A servo motor's encoder needs a cover at its rear end, proof against hosing. Yearly need: 20,000.

The datum is the cover's rim, z = 0, on the shaft axis; z runs rearward and may reach 35. Below the rim lies a foam gasket on a 60 mm square body with corner channels 11 mm deep, which must stay open for mounting screws. Four M3 screws at (-26.6, 15.6) and every 90° hold the cover. Their heads are 5.5 mm across and rest on steel sleeves, 4.5 mm outside, that end at z = 5 and take the clamping force.

Inside, a round board of 40 mm has its top at z = 8.8. Three 5.5 mm screw heads at radius 22.7 (60°, 180°, 300°) reach z = 2. Wires and a cable clip reach 26 mm from the axis and z = 18, within 9.5 mm of the centrelines. The cable, already plugged in, leaves toward +y at z = 14.4 in a rubber grommet with a neck about 8 mm wide.

What lies inside is a cross on a round board, and the screws sit beside the cross. The cover follows that: arms 24 mm wide on a 43 mm square, 20.5 mm high, with low tabs for the screws. The heads clear the arms by 15.6 - 12 - 2.75 = 0.85 mm, and the mounting screws' channels stay open.

It is moulded in PBT-GF30 with 2 mm walls and 0.7° of draft, parted at the rim. The tabs are 5 mm high to match the sleeves. They are hollow but for 7.8 mm bosses, which makes room for the inner screw heads and avoids thick lumps of plastic. The holes start at 4.6 mm, so the sleeves pass freely. The screw heads overlap the plastic by nearly 0.4 mm, which has to hold only against the foam.

The grommet's slot is open at the rim, so the cover slides on over a cable that is already connected. The roof's inside is at z = 18.5, just above the clip.

The part in build123d (millimetres):

```python
"""Encoder cover."""

import math
from functools import cache
from build123d import *

SIDE = 60
LAND = 38  # flat of each side, between two corner channels
CHANNEL_R = 7
EDGE_R = 0.8
EAR_X, EAR_Y = 26.6, 15.6  # screw holes in the ears beside the channels
COVER_L = 20.5
COVER_WALL, COVER_TAB_T = 2, 5
COVER_ARM_W, COVER_SQUARE = 24, 43
COVER_OUT_R, COVER_CORNER_R, COVER_IN_R, COVER_EDGE_R, COVER_DRAFT = 1, 2, 3, 0.5, 0.7
COVER_BOSS_D, COVER_HOLE = 7.8, 4.6
GROMMET_SLOT_W = 8


def turned(point, degrees):
    return tuple(Vector(*point).rotate(Axis.Z, degrees))[:2]


def lean(height, degrees):
    return height * math.tan(math.radians(degrees))


def around(count, start=0):
    return [start + 360 * k / count for k in range(count)]


TIE_HOLES = [turned((EAR_X, EAR_Y), a) for a in around(4)]
COVER_HOLES = [(-x, y) for x, y in TIE_HOLES]  # mirrored, which gives (-26.6, 15.6) and every 90°


def body_outline(inset=0, z=0):
    """The body's section: a square with four corner channels."""
    with BuildSketch(Plane.XY.offset(z)) as sketch:
        Rectangle(SIDE - 2 * inset, SIDE - 2 * inset)
        with GridLocations(SIDE, SIDE, 2, 2):
            RectangleRounded(SIDE - LAND + 2 * inset, SIDE - LAND + 2 * inset, CHANNEL_R + inset, mode=Mode.SUBTRACT)
        fillet([v for v in sketch.vertices() if max(abs(v.X), abs(v.Y)) > SIDE / 2 - inset - 0.01], EDGE_R)
    return sketch.sketch


def cover_outline(inset=0, z=0):
    """The cover's stepped section: a cross on a square."""
    with BuildSketch(Plane.XY.offset(z)) as sketch:
        Rectangle(COVER_SQUARE - 2 * inset, COVER_SQUARE - 2 * inset)
        Rectangle(SIDE - 2 * inset, COVER_ARM_W - 2 * inset)
        Rectangle(COVER_ARM_W - 2 * inset, SIDE - 2 * inset)
        corners = sketch.vertices().group_by(lambda v: round(min(abs(v.X), abs(v.Y)) + max(abs(v.X), abs(v.Y)), 3))
        for group, radius in zip(corners, (COVER_IN_R + inset, max(COVER_OUT_R - inset, EDGE_R), max(COVER_CORNER_R - inset, EDGE_R))):
            fillet([v for v in sketch.vertices() if any(v.distance_to(c) < 0.01 for c in group)], radius)
    return sketch.sketch


def grommet_slot():
    with BuildSketch(Plane((0, SIDE / 2 - 2 * COVER_WALL, 0), (1, 0, 0), (0, -1, 0))) as sketch:
        Trapezoid(GROMMET_SLOT_W + lean(COVER_L, COVER_DRAFT), COVER_L - COVER_WALL, 90 - COVER_DRAFT, align=(Align.CENTER, Align.MIN))
    return sketch.sketch


@cache
def cover_skin():
    with BuildPart() as skin:
        extrude(cover_outline(), amount=COVER_L, taper=COVER_DRAFT)
        fillet(skin.faces().sort_by(Axis.Z)[-1].edges(), COVER_EDGE_R)
        extrude(body_outline(), amount=COVER_TAB_T, taper=COVER_DRAFT)
    return skin.part


with BuildPart() as cover:
    add(cover_skin())
    # The tabs are hollow but for the screw bosses
    with BuildPart(mode=Mode.SUBTRACT):
        loft([body_outline(COVER_WALL + lean(z, COVER_DRAFT), z) for z in (0, COVER_TAB_T - COVER_WALL)], ruled=True)
        with BuildSketch(Plane.XY.offset(COVER_TAB_T - COVER_WALL)):
            with Locations(*COVER_HOLES):
                Circle(COVER_BOSS_D / 2)
        extrude(amount=COVER_WALL - COVER_TAB_T, taper=COVER_DRAFT, mode=Mode.SUBTRACT)
    with BuildPart(mode=Mode.SUBTRACT) as room:
        loft([cover_outline(COVER_WALL + lean(z, COVER_DRAFT), z) for z in (0, COVER_L - COVER_WALL)], ruled=True)
        fillet(room.faces().sort_by(Axis.Z)[-1].edges(), COVER_EDGE_R)
    extrude(grommet_slot(), amount=-3 * COVER_WALL, mode=Mode.SUBTRACT)
    with BuildSketch(Plane.XY.offset(COVER_TAB_T)):
        with Locations(*COVER_HOLES):
            Circle(COVER_HOLE / 2 + lean(COVER_TAB_T, COVER_DRAFT))
    extrude(amount=-COVER_TAB_T, taper=COVER_DRAFT, mode=Mode.SUBTRACT)

result = cover.part
```
